- Closes the top of a robotic mower's electronics tub against rain and hose jets. 20,000 a year.
- Datum: ground under the drive axle; x forward, y left, z up, in mm.
- Tub rim: z 160, x −112 to 447, up to 280 wide, with a 4 mm seal cord in a 3 mm groove. Screws (3.9 mm) at x/y 458/0, 438/±82, 385/±107, 319/±124.5, 240/±151, 150/±151, 60/±151, −60/±151, −123/±95, −123/0.
- Four shell posts need level seats at 262/±116, z 175, and −31/±101, z 195.
- The blade motor's carrier, 84 across at x 180, rises to z 234 and stops against the lid with up to 90 N.
- A clear dome seals on a deck at z 236 that falls 7.7° forward from x 82. Screws (2.9 × 13 mm, heads 5 mm above the deck) at 86/0, 148/±63, 235/±85, 325/±76, 392/±44.
- A stop lever's 4.6 mm pin turns at x −43, z 240, under a frame screwed on at −56/±30 and, from inside the lid, at −12.5/±47.
- A raised panel, x 14 to 77.5 and z 252, takes a 38 × 60 screen window and eight keys, all bonded in.
- Eight magnet (Hall) sensors hang under the lid: at the four posts, at the stop lever's two magnets and at two magnets on the shell, 62/±100. A radio board, a camera cover and the socket for the camera snout sit on the deck, under the dome.

The lid has to be one tight skin with seats at many heights, so I mould it in PC-ABS with 4 mm walls. It parts in the plane of the seal, which leaves that face clean.

A flange 4 mm thick runs 7.5 mm outside the tub's wall and carries the 18 screws. A lip 3 mm deep drops inside the rim to locate it. The longest gap between screws is 120 mm, where the seal is weakest.

The roof is level at 195 mm over the rear posts and at 175 mm over the front ones, with a ramp between x 120 and 215. Over the blade motor it rises in a round hump. Three ribs inside end at z 234 and share the 90 N stop load, 30 N each.

The deck has a groove for the dome's cord, with the screw bosses outside it. The 13 mm screws reach 8 mm under the deck. In holes that end at 7.5 mm they would strike the floor before they clamp the dome, so the holes go down to 9.5 mm and the bosses to 11.5 mm. Two open saddles for the lever's pin are moulded on, so the lever drops in from above.

CAD program (CadQuery, mm):

```python
"""Lid."""

import math
import cadquery as cq

WALL = 4  # tub and lid
SKIN = 3.5  # thickness of the dome's flange
STOUT = 3  # height of the pins and the collar on the deck
THIN = 2.5  # plastic left under the heads of screws driven from inside
DRAFT = 1
SIDES = (1, -1)
BIG_CLEAR = 4.3
SMALL_BOSS, SMALL_PILOT, SMALL_CLEAR = 6, 2.3, 3.2  # for 2.9 tapping screws
SMALL_DEPTH = 9


def both(*spots):
    """The spots on the left, then their twins on the right."""
    return [*spots, *((x, -y, *rest) for x, y, *rest in spots if y)]


def polar(radius, angle, x=0.0, y=0.0):
    return x + radius * math.cos(math.radians(angle)), y + radius * math.sin(math.radians(angle))


def slope(angle):
    return math.tan(math.radians(angle))


def gather(tools):
    """The solids of several tools on one stack, for a single union or cut."""
    return cq.Workplane().newObject([solid for tool in tools for solid in tool.solids().vals()])


def pins(d, root, tip, spots, draft=DRAFT):
    """Upright bosses or core pins, d across at height tip, that widen toward height root."""
    wide = d / 2 + abs(tip - root) * slope(draft)
    way = cq.Vector(0, 0, 1 if tip > root else -1)
    return cq.Workplane().newObject([cq.Solid.makeCone(wide, d / 2, abs(tip - root), cq.Vector(x, y, root), way) for x, y, *_ in spots])


def rounded(corners, grow=0.0, plane="XY"):
    """An outline through corners (x, y, radius), anticlockwise, moved outward by grow."""
    stops = []
    for before, (x, y, radius), after in zip([corners[-1], *corners], corners, [*corners[1:], corners[0]]):
        here = cq.Vector(x, y, 0)
        a = (here - cq.Vector(before[0], before[1], 0)).normalized()
        b = (cq.Vector(after[0], after[1], 0) - here).normalized()
        out_a, out_b = cq.Vector(a.y, -a.x, 0), cq.Vector(b.y, -b.x, 0)
        mitre = (out_a + out_b) * (1 / (1 + a.dot(b)))
        if not radius:
            stops.append([here + mitre * grow])
            continue
        turn = math.copysign(1, a.cross(b).z)
        r = max(radius + turn * grow, 0.4)
        centre = here + mitre * (grow - turn * r)
        stops.append([centre + way * (turn * r) for way in (out_a, mitre.normalized(), out_b)])

    at = stops[0][0]
    outline = cq.Workplane(plane).moveTo(at.x, at.y)
    for start, *arc in stops:
        if (start - at).Length > 1e-6:
            outline = outline.lineTo(start.x, start.y)
        at = start
        if arc:
            middle, at = arc
            outline = outline.threePointArc((middle.x, middle.y), (at.x, at.y))
    return outline.close()


def oblong(x0, x1, y0, y1, radius=0.0):
    return [(x1, y0, radius), (x1, y1, radius), (x0, y1, radius), (x0, y0, radius)]


def whole(half):
    """The corners of a symmetric outline, from those of its left half, front to rear."""
    return [*half, *((x, -y, r) for x, y, r in reversed(half) if y)]


def drafted(corners, root, tip, grow=0.0, draft=DRAFT):
    """The outline at height root, narrowing toward height tip."""
    wide = rounded(corners, grow).translate((0, 0, root)).val()
    narrow = rounded(corners, grow - abs(tip - root) * slope(draft)).translate((0, 0, tip)).val()
    return cq.Workplane(obj=cq.Solid.makeLoft([wide, narrow], True))


def rib(a, b, thick, root, tip):
    """An upright rib from a to b, so thick at height tip."""
    dx, dy = b[0] - a[0], b[1] - a[1]
    extra = abs(tip - root) * slope(0.6)
    bar = drafted(oblong(0, math.hypot(dx, dy), -thick / 2, thick / 2), root, tip, extra, 0.6)
    return bar.rotate((0, 0, 0), (0, 0, 1), math.degrees(math.atan2(dy, dx))).translate((a[0], a[1], 0))


def cruciform(d, root, tip, x, y):
    """Two crossed ribs whose edges lie on a round, d across at height tip."""
    cross = rib((x - d, y), (x + d, y), 1.8, root, tip).union(rib((x, y - d), (x, y + d), 1.8, root, tip))
    return pins(d, root, tip, [(x, y)], 0.5).intersect(cross)


def cable_fork(x, y, d, root, tip):
    """Two prongs whose slot grips a lead of diameter d that runs along X."""
    floor = tip + math.copysign(2.5 * d, root - tip)
    slot = drafted(oblong(x - 3, x + 3, y - d / 2, y + d / 2), tip, floor, 0.15)
    return rib((x, y - d / 2 - 3), (x, y + d / 2 + 3), 2, root, tip).cut(slot)


def across(profile, half=300.0):
    """A side profile (x, z), run through the whole width."""
    return cq.Workplane("XZ", origin=(0, half, 0)).polyline(profile).close().extrude(2 * half)


def turned(profile):
    """A profile (r, z), revolved about Z."""
    return cq.Workplane("XZ").polyline(profile).close().revolve(360, (0, 0, 0), (0, 1, 0))


MOUNTS = both((262, 116, 175), (-31, 101, 195))  # seats of the four shell posts on the lid
BUMP_MAGNETS = both((62, 100, MOUNTS[1][2] + 4))  # two magnets on the shell, 4 above the lid
CAP_EARS = 19
DECK_X, DECK_Z, DECK_TILT = 82, 236, 7.7  # the lid is level behind DECK_X, and falls toward the nose ahead of it
FLANGE = whole([(417, 24, 40), (385, 58, 100), (325, 83, 200), (235, 94, 250), (148, 72, 200), (100, 42, 60), (79, 14, 20)])
DOME_SCREWS = both((86, 0), (148, 63), (235, 85), (325, 76), (392, 44))  # the front pair stands beside the snout, where a driver reaches it
DOME_PINS, DOME_PIN = both((262, 85)), 3  # the left one locates the dome over its seal, the right one clocks it
DOME_SEAL = -10
COVER_SCREWS, COVER_SEAT = both((240, 48), (370, 0)), 244
SNOUT_SOCKET = (392.5, 0, 197)
PANEL, PANEL_TOP, PANEL_SEAM = oblong(14, 77.5, -60, 60, 10), 252, 2
PANEL_X = 46
KEY_PITCH = 11
KEY_Y = 41
KEYS = 4
SCREEN = oblong(PANEL_X - 19, PANEL_X + 19, -30, 30, 2)
PANEL_SCREWS, PANEL_SEAT = both((22.5, 24), (69.5, 24)), 241
STOP_X = -12.5
STOP_TRAVEL = 4
STOP_PIVOT, STOP_PIN, STOP_SADDLE = -43, 4.6, 39  # the button is a lever: its pin lies in two saddles on the lid, under the frame
STOP_MAGNETS = both((-1, 24))
FRAME_SCREWS = both((-56, 30))
FRAME_BOSSES = both((STOP_X, 47))
FRAME_RECESS = 7
FRAME_SEAT = DECK_Z - THIN
STOP_FOOT, STOP_SPIGOT = DECK_Z + STOP_TRAVEL, 13.6
KEY_X = [PANEL_X + (k - (KEYS - 1) / 2) * KEY_PITCH for k in range(KEYS)]


def deck(x):
    return DECK_Z - (x - DECK_X) * slope(DECK_TILT)


ON_DECK = cq.Location(cq.Vector(250, 0, deck(250)), cq.Vector(0, 1, 0), DECK_TILT) * cq.Location(cq.Vector(-250, 0, 0))


def dome_seat(x):
    return round(deck(x) + SKIN + 1.5, 1)


WINDOW_THICK = 1.5


def key_outline(x, y=0.0):
    return oblong(x - 3.5, x + 3.5, y - 5, y + 5, 1)


CHASSIS = whole([(447, 54, 16), (412, 96, 24), (326, 96, 16), (294, 140, 16), (-112, 140, 26)])  # the tub's wall at its rim
RIM = 160
RIM_WIDE = 7.5
RIM_SCREWS = both((458, 0), (438, 82), (385, 107), (319, 124.5), (240, 151), (150, 151), (60, 151), (-60, 151), (-123, 95), (-123, 0))
CUTTER_X = 180
LID_FORKS = both((150, 94, 3), (200, 100, 3))
HUMP_R, HUMP_TOP, CUP_TOP, DUCT_X = 47, 246, 234, 125
RADIO_SCREWS, RADIO_SEAT = both((256, 30), (326, 30)), 221
DECK_HOLE, SPLASH_Y, SPLASH_TOP, LID_RAMP = (348, 0), 131, 246, (120, 215)
HALL_HOLES, HALL_DROP, HALL_CHIP = 10, 6, 1.4  # half the pitch of a Hall board's holes; how far it hangs under the lid; its chip, off the middle
HALL_SENSORS = [
    *((x, y, z, 270 if x > 0 else 90) for x, y, z in MOUNTS),
    *((x, y, DECK_Z, 180 if y > 0 else 0) for x, y in STOP_MAGNETS),
    *((x - 7, y, MOUNTS[1][2], 270) for x, y, _ in BUMP_MAGNETS),  # behind their magnets, so that the field tells the way
]
HALL_BOARDS = [(*polar(HALL_CHIP, angle - 90, x, y), z - WALL - HALL_DROP, angle) for x, y, z, angle in HALL_SENSORS]


def hall_screws():
    return [(*polar(way * HALL_HOLES, angle, x, y), z) for x, y, z, angle in HALL_BOARDS for way in SIDES]


def cap_screws():
    return [(x + way * CAP_EARS, y, z) for x, y, z in MOUNTS for way in SIDES]


def lid_body(depth):
    (_, _, front), (_, _, rear) = MOUNTS[:2]
    low = RIM - 4 - depth
    base = drafted(CHASSIS, low, rear + 5, -WALL - 0.4 - depth, 0.6 if depth else 1).cut(
        across([(-200, rear - depth), (LID_RAMP[0], rear - depth), (LID_RAMP[1], front - depth), (500, front - depth), (500, 260), (-200, 260)])
    )
    pod = (
        drafted(oblong(-64, 150, -68, 68, 22), 165, 240, 4.5 - depth, 3.5)
        .union(drafted(FLANGE, 165, 240, 4.5 - depth, 3))
        .cut(across([(-100, DECK_Z - depth), (DECK_X, DECK_Z - depth), (450, deck(450) - depth), (450, 260), (-100, 260)]))
    )
    hump = turned([(0, 200), (HUMP_R + 0.7 - depth, 200), (HUMP_R - depth, HUMP_TOP - 6 - depth / 2), (HUMP_R - 6 - depth / 2, HUMP_TOP - depth), (0, HUMP_TOP - depth)])
    duct = drafted(oblong(DUCT_X, CUTTER_X - 30, -10, 10, 6), 200, HUMP_TOP - depth, 0.8 - depth)  # the blade motor's leads pass the flange of its carrier in it
    panel = drafted(PANEL, DECK_Z - 5, PANEL_TOP - depth, 0.2 - depth, 2)
    return base.union(gather([pod, hump.translate((CUTTER_X, 0, 0)), duct, panel]))


def lid_ceiling(x):
    """The height of the lid's underside on its ramp."""
    (_, _, front), (_, _, rear) = MOUNTS[:2]
    return rear - WALL + (front - rear) * (x - LID_RAMP[0]) / (LID_RAMP[1] - LID_RAMP[0])


ceiling = PANEL_TOP - WALL
lid = (
    lid_body(0)
    .cut(across([(-200, 100), (-200, RIM), (500, RIM), (500, 100)]))
    .union(drafted(CHASSIS, RIM, RIM + WALL, RIM_WIDE))
    .union(pins(10, RIM, RIM + WALL, RIM_SCREWS))
    .union(drafted(CHASSIS, RIM + 1, RIM - 3, -WALL - 0.4, 3))  # locating lip
    .union(gather(pins(12.5, deck(x) - 2.2, COVER_SEAT, [(x, y)]) for x, y in COVER_SCREWS))
)
for side in SIDES:  # splash walls inboard of the wheels
    wall = rib((-85, side * SPLASH_Y), (118, side * SPLASH_Y), 2.6, MOUNTS[1][2] - 1, SPLASH_TOP)
    lid = lid.union(wall.cut(across([(55, SPLASH_TOP + 1), (119, 222), (119, 260)])))
    lid = lid.union(gather(rib((x, side * (SPLASH_Y - 14)), (x, side * SPLASH_Y), 2.2, MOUNTS[1][2] - 1, 222) for x in (20, 100)))  # short, so that rain runs off fore and aft
lid = (
    lid.union(drafted(oblong(SNOUT_SOCKET[0] - 6.5, SNOUT_SOCKET[0] + 6.5, -15.5, 15.5, 3), SNOUT_SOCKET[2] - 6, SNOUT_SOCKET[2]))
    .union(gather(pins(d, deck(x) - 2, deck(x) + STOUT, [(x, y)]) for d, (x, y) in ((22, DECK_HOLE), *((DOME_PIN, spot) for spot in DOME_PINS))))
    .cut(lid_body(WALL))
    .cut(drafted(oblong(-4, 4, -13.2, 13.2, 1), -12, -WALL).translate(SNOUT_SOCKET))
    .cut(drafted(oblong(-2.8, 2.8, -11.6, 11.6), 1, -WALL - 1, draft=0.5).translate(SNOUT_SOCKET))
    .union(cruciform(STOP_SPIGOT, DECK_Z - 1, DECK_Z + 5, STOP_X, 0))
)
for side in SIDES:  # saddles for the stop button's pin
    r = STOP_PIN / 2 + 0.12
    groove = rounded(
        [(STOP_PIVOT + r, STOP_FOOT - r, r - 0.2), (STOP_PIVOT + r + 0.15, STOP_FOOT + 3, 0), (STOP_PIVOT - r - 0.15, STOP_FOOT + 3, 0), (STOP_PIVOT - r, STOP_FOOT - r, r - 0.2)],
        plane="XZ",
    ).extrude(60, both=True)
    saddle = drafted(oblong(STOP_PIVOT - 4.3, STOP_PIVOT + 4.3, side * STOP_SADDLE - 3, side * STOP_SADDLE + 3), DECK_Z - 1, STOP_FOOT + 1.8)
    lid = lid.union(saddle.cut(groove))

hanging = [(x, y, z, z) for x, y, z in cap_screws()] + [(x, y, DECK_Z, DECK_Z) for x, y in FRAME_SCREWS] + [(x, y, deck(x), dome_seat(x) - 5.5) for x, y in DOME_SCREWS]  # the dome's screws reach 8 under the deck, their holes 9.5
lid = (
    lid.union(gather(cable_fork(x, y, d, lid_ceiling(x) + 1.5, lid_ceiling(x) - 12) for x, y, d in LID_FORKS))
    .union(gather(pins(SMALL_BOSS, deck(x) - 1.5, RADIO_SEAT, [(x, y)]) for x, y in RADIO_SCREWS))
    .union(gather(rib(polar(30, a, CUTTER_X), polar(HUMP_R - 5.5, a, CUTTER_X), 2, HUMP_TOP - 2.5, CUP_TOP) for a in (0, 120, 240)))  # upper stop of the cutter
    .union(gather(pins(SMALL_BOSS, z - 1.5, top - SMALL_DEPTH - 2, [(x, y)]) for x, y, z, top in hanging))
    .union(gather(pins(SMALL_BOSS, z + HALL_DROP + 1, z, [(x, y)]) for x, y, z in hall_screws()))
    .union(pins(SMALL_BOSS, ceiling + 1, PANEL_SEAT, PANEL_SCREWS))
    .cut(gather(pins(SMALL_PILOT, z + 1, top - SMALL_DEPTH, [(x, y)], 0.5) for x, y, z, top in hanging))
    .cut(gather(pins(SMALL_PILOT, z - 1, z + SMALL_DEPTH - 0.5, [(x, y)], 0.5) for x, y, z in hall_screws()))
    .cut(pins(SMALL_PILOT, PANEL_SEAT - 1, PANEL_SEAT + SMALL_DEPTH, PANEL_SCREWS, 0.5))
    .cut(gather(pins(SMALL_PILOT, RADIO_SEAT + 1, min(deck(x), RADIO_SEAT - 8.6), [(x, y)], 0.5) for x, y in RADIO_SCREWS))
    .cut(pins(FRAME_RECESS, DECK_Z - WALL - 1, FRAME_SEAT, FRAME_BOSSES))
    .cut(pins(SMALL_CLEAR, FRAME_SEAT - 1, DECK_Z + 1, FRAME_BOSSES))
    .cut(pins(8, 190, COVER_SEAT - THIN, COVER_SCREWS))
    .cut(pins(SMALL_CLEAR, COVER_SEAT - 4, COVER_SEAT + 1, COVER_SCREWS))
    .cut(pins(BIG_CLEAR, RIM + WALL + 1, RIM - 1, RIM_SCREWS))
    .cut(pins(18, deck(DECK_HOLE[0]) + 4, deck(DECK_HOLE[0]) - 6, [DECK_HOLE]))
)

seal = drafted(FLANGE, 0.5, -1.5, DOME_SEAL + 1.65, 10).cut(drafted(FLANGE, -2, 1, DOME_SEAL - 1.2, 10))
seam = drafted(PANEL, PANEL_TOP + 0.5, PANEL_TOP - 0.4, 0.6 - PANEL_SEAM, 20).cut(drafted(PANEL, PANEL_TOP - 1, PANEL_TOP + 1, 0.1 - PANEL_SEAM, 20))
lid = (
    lid.cut(cq.Workplane(obj=seal.val().moved(ON_DECK)))
    .cut(seam)  # seam round the panel's face
    .cut(drafted(SCREEN, PANEL_TOP + 1, PANEL_TOP - WINDOW_THICK, 0.04, 2))
    .cut(drafted(SCREEN, PANEL_TOP, ceiling - 1, -4, 2))
    .cut(gather(drafted(key_outline(x, side * KEY_Y), ceiling - 1, PANEL_TOP + 1, 0.1, 2) for x in KEY_X for side in SIDES))
)

result = lid
```
